When power fails, a sprung pin must hold a robot joint still. Design the ring that the pin catches.

It sits loose on a 25 mm motor shaft, clamped with 450 N between a bronze friction ring and a wave spring, both 32 mm across. If the joint is overloaded, the ring slips between them at about 2.2 N m. Ring face and spring face are 3 mm apart.

The pin is 3 mm thick and moves radially, with its centre midway between those faces. Its tip waits 20.5 mm from the shaft's axis and drops to 17.5. A gear of 101:1 lies between shaft and joint, and the joint may sag by no more than 1° before it is caught. Normally the motor has already stopped the joint; now and then the pin falls while it still turns. It is dry in there. 150 rings a year.

The pin strikes edges and the faces rub, so I take wear-resistant steel of 450 HB. It is cut by laser from 3 mm plate, which fills the space between the friction faces. Tumbling takes off the burrs that would score the bronze.

The outside is 40 mm, 0.5 mm clear of the waiting pin. Six notches go down to a radius of 17 mm. The pin then enters by 2.5 mm and stops 0.5 mm above the floor at mid-notch, and the friction faces, which end at 16 mm, stay whole.

Each notch is 9 mm wide, so a 3 mm pin has 6 mm of travel in which to fall. Six notches are 60° apart: 60 / 101 = 0.6° at the joint. At the slip torque the pin bears 2.2 N m / 0.0188 m = 117 N.

The bore is 25.3 mm, free on the shaft, so only the clutch carries torque.

The part in CadQuery (millimetres):

```python
"""Large ratchet."""

import cadquery as cq

ring_d = 40
shaft = 25
brake_angle = 145
RATCHET = 3
NOTCHES = 6

notches = (
    cq.Workplane("XY")
    .polarArray(ring_d / 2, brake_angle, 360, NOTCHES)
    .rect(6, 9)
    .extrude(RATCHET)
    .edges("|Z")
    .fillet(1)
)

result = (
    cq.Workplane("XY")
    .circle(ring_d / 2)
    .circle(shaft / 2 + 0.15)
    .extrude(RATCHET)
    .cut(notches)
)
```
